A wire feeder rides behind a robot's elbow, and this bracket carries it. Measure from the elbow axis at the arm's centre plane: x rearward, y right, z up, in mm.

The elbow offers an upright face at x = 88, from y = −24 to 28, with two M8 threads at y = 2, z = 24 and 54. The feeder's tray lies level with its underside at z = 78. Four M6 screws come down through it at x = 112 and 162, y = −4 and 17, and nothing can be held from below once the feeder is on.

Feeder and cables weigh about 9 kg, with their centre at x = 262. The arm's movements add up to 1 g in any direction, sideways too. Spatter and dust are about. Yearly need is 600, and there is no budget for press tools.

The load goes from a level tray to an upright face, so three faces that meet in one corner do the job: a top flange under the tray, a front flange on the elbow, and an upright web that joins them. One laser-cut blank of 6.35 mm steel gives all three with two bends and no press tool.

Weight bends the web in its stiff plane. Sway is the worse case: 9 kg at 1 g is 88 N, on a lever of about 157 mm. The web is 63 mm high beside the corner relief, so bending gives 88 × 157 / (63 × 6.35² / 6) = 33 MPa, with twist and the notch effect on top. For that reason the relief where the bends meet is round, with a 6 mm radius. The bends have 9 mm inside.

The M6 threads are cut in the top flange, so the tray's screws need no nuts. The web's lower rear corner is cut away, as it carries little. Powder coating keeps rust off.

CAD program (build123d, mm):

```python
"""Feeder riser."""

import math
from typing import NamedTuple
from build123d import *

UP = Location()
LEFT = Rot(90, 0, 0)
RIGHT = Rot(-90, 0, 0)
REAR = Rot(0, 90, 0)
ACROSS = Rot(0, 90, 90)  # sketches in y and z
PITCH = {2.5: 0.45, 3: 0.5, 4: 0.7, 5: 0.8, 6: 1, 8: 1.25, 10: 1.5, 12: 1.75}
TAP_DRILL = {2.5: 2.05, 3: 2.5, 4: 3.3, 5: 4.2, 6: 5, 8: 6.8, 10: 8.5, 12: 10.2}
CLEAR = {3: 3.4, 4: 4.5, 5: 5.5, 6: 6.6, 8: 9, 10: 11, 12: 13.5}
THICK = 3.42
PLATE = 6.35
CORNER_GAP = 0.2


class Flat(NamedTuple):
    """A milled face; with corner radius r it is a closed patch, else it is open all round."""

    at: Location
    length: float
    width: float
    r: float = 0
    over: float = 9  # how high the cast metal may stand above it


class Seat(NamedTuple):
    """A round recess or bore. cored: the hole that is there before; lead: the chamfer of a fit."""

    at: Location
    d: float
    depth: float
    cored: float = 0
    lead: float = 0
    over: float = 0


class Holes(NamedTuple):
    spots: list
    d: float
    depth: float
    kind: str = "through"  # or blind, tapped, tapped through, reamed
    sink: float = 0  # counterbore or spot face, whose floor is at the spot
    over: float = 0


def spots(way, *points):
    return [Pos(*point) * way for point in points]


def lifted(places, by):
    return [place * Pos(0, 0, by) for place in places]


def tapped_through(places, size, depth):
    return Holes(places, size, depth, "tapped through")


def drill_size(holes):
    if holes.kind == "reamed":
        return round(holes.d - 0.2, 1) if holes.d < 13 else round(holes.d) - 0.5
    return TAP_DRILL[holes.d] if "tapped" in holes.kind else holes.d


def drill_depth(holes):
    return holes.depth + {"tapped": 3 * PITCH.get(holes.d, 0), "reamed": 2}.get(holes.kind, 0)


def machine(*features):
    """Cuts the features from the part being built."""
    for f in features:
        if isinstance(f, Flat):
            x, y = f.length / 2, f.width / 2
            extrude(Face(outline(f.at, (-x, -y, f.r), (x, -y, f.r), (x, y, f.r), (-x, y, f.r))), f.over, dir=Plane(f.at).z_dir, mode=Mode.SUBTRACT)
        elif isinstance(f, Seat):
            mouth = [(f.d, -f.lead), (f.d + 2 * f.lead, 0), (0, 0)] if f.lead else [(f.d, f.over), (0, f.over)]
            spin(f.at, (0, -f.depth), (f.d, -f.depth), *mouth, mode=Mode.SUBTRACT)
        else:
            point = [(0, -f.depth), (f.d, -f.depth)]
            if f.kind in ("tapped", "reamed"):
                core = drill_size(f)
                point = [(0, -drill_depth(f)), (core, -drill_depth(f)), (core, -f.depth), (f.d, -f.depth)]
            mouth = [(f.d, 0), (f.sink, 0), (f.sink, f.over), (0, f.over)] if f.sink else [(f.d, f.over), (0, f.over)]
            cutter = Solid.revolve(half_section(UP, *point, *mouth), 360, Axis.Z)
            add([spot * cutter for spot in f.spots], mode=Mode.SUBTRACT)


def outline(at, *corners):
    """A closed wire in the plane at, through corners (u, v) or (u, v, radius); a negative radius is a chamfer."""
    points, bends = [Vector(c[0], c[1]) for c in corners], []
    for k, corner in enumerate(corners):
        p, r = points[k], corner[2] if len(corner) > 2 else 0
        a, b = (points[k - 1] - p).normalized(), (points[(k + 1) % len(points)] - p).normalized()
        half = math.radians(a.get_angle(b)) / 2
        if r > 0:
            bends.append((p + a * (r / math.tan(half)), p + (a + b).normalized() * (r / math.sin(half) - r), p + b * (r / math.tan(half))))
        else:
            bends.append((p - a * r, p - b * r) if r else (p,))
    edges = []
    for bend, following in zip(bends, bends[1:] + bends[:1]):
        edges += [(Edge.make_line if len(bend) == 2 else Edge.make_three_point_arc)(*bend)] if len(bend) > 1 else []
        edges += [Edge.make_line(bend[-1], following[0])] if (bend[-1] - following[0]).length > 1e-6 else []
    return at * Wire(edges)


def rectangle(u0, u1, v0, v1, r=0):
    return (u0, v0, r), (u1, v0, r), (u1, v1, r), (u0, v1, r)


def half_section(at, *corners):
    """For a revolve about z of at: corners (diameter, z) or (diameter, z, radius)."""
    return Face(outline(at * LEFT, *[(c[0] / 2, *c[1:]) for c in corners]))


def spin(at, *corners, mode=Mode.ADD):
    revolve(half_section(at, *corners), Axis(at.position, Plane(at).z_dir), mode=mode)


def prism(at, corners, z0, z1, mode=Mode.ADD):
    extrude(Face(outline(at * Pos(0, 0, z0), *corners)), z1 - z0, dir=Plane(at).z_dir, mode=mode)


def bent(at, path, thickness, z0, z1, radius=None):
    """A strip of sheet from z0 to z1 of at; path is its outer face, with the metal on the left."""
    radius, ways = radius or thickness, [(Vector(*b) - Vector(*a)).normalized() for a, b in zip(path, path[1:])]
    near, far = [], []
    for point, a, b in zip(path, ways[:1] + ways, ways + ways[-1:]):
        turn, inner = a.cross(b).Z, Vector(*point) + Vector(-a.Y - b.Y, a.X + b.X) * (thickness / (1 + a.dot(b)))
        radii = (0, 0) if abs(turn) < 1e-6 else (radius + thickness, radius) if turn > 0 else (radius, radius + thickness)
        near.append((*point, radii[0]))
        far.append((inner.X, inner.Y, radii[1]))
    prism(at, near + far[::-1], z0, z1)


def tray(at, thickness, x0, x1, y0, y1, legs, radius=None):
    """A bent sheet with its outside on z = 0 of at. legs: the flanges' heights at y0, x1, y1 and x0, or 0."""
    bend, sides = thickness + (radius or thickness), [(y0, x0, x1), (-x1, y0, y1), (-y1, -x1, -x0), (x0, -y1, -y0)]
    low_y, high_x, high_y, low_x = (bend * bool(leg) for leg in legs)
    prism(at, rectangle(x0 + low_x, x1 - high_x, y0 + low_y, y1 - high_y), 0, thickness)
    for k, ((edge, start, end), leg) in enumerate(zip(sides, legs)):
        if leg:
            side, before, after = at * Rot(0, 0, 90 * k) * Pos(0, edge, 0), bool(legs[k - 1]), bool(legs[(k + 1) % 4])
            bent(side * ACROSS, [(0, bend), (0, 0), (bend, 0)], thickness, start + before * bend, end - after * bend, radius)
            start, end = start + before * (thickness + CORNER_GAP), end - after * (thickness + CORNER_GAP)
            prism(side * LEFT, ((start, bend), (end, bend), (end, leg, 2), (start, leg, 2)), -thickness, 0)


LUG_X = 88
LUG_LEFT = -24
LUG_RIGHT = 28
RISER_SCREWS = spots(REAR, *[(LUG_X, (LUG_LEFT + LUG_RIGHT) / 2, z) for z in (24, 54)])


def centred(length, width, r=0):
    return rectangle(-length / 2, length / 2, -width / 2, width / 2, r)


TRAY_Z = 78
TRAY_SCREWS = [Pos(x, y, TRAY_Z + THICK) for x in (112, 162) for y in (-4, 17)]
RISER_WIDTH = 57
RISER_BEND, RISER_RELIEF = 9, 6  # inner radius of the bends; radius of the relief where they meet, which bears the feeder's sway
RISER_AT = Pos(0, LUG_RIGHT - RISER_WIDTH, 0) * RIGHT
RISER_DRILLED = [tapped_through(lifted(TRAY_SCREWS, -THICK), 6, PLATE), Holes(lifted(RISER_SCREWS, PLATE), CLEAR[8], PLATE)]

corner, bend = RISER_AT * Pos(LUG_X, -TRAY_Z, 0), PLATE + RISER_BEND
relief = 2 * (bend + RISER_RELIEF)
with BuildPart() as riser:
    tray(RISER_AT, PLATE, LUG_X, 174, -TRAY_Z, 6, (RISER_WIDTH, 0, 0, RISER_WIDTH), RISER_BEND)
    for side in (UP, LEFT, REAR):
        prism(corner * side, centred(relief, relief, RISER_RELIEF), -bend, bend, Mode.SUBTRACT)
    prism(LEFT, ((122, -7), (200, -7), (200, 60), (174, 60), (174, 34, 30), (140, -6, 20), (122, -6)), 0, 40, Mode.SUBTRACT)
    machine(*RISER_DRILLED)

result = riser.part
```
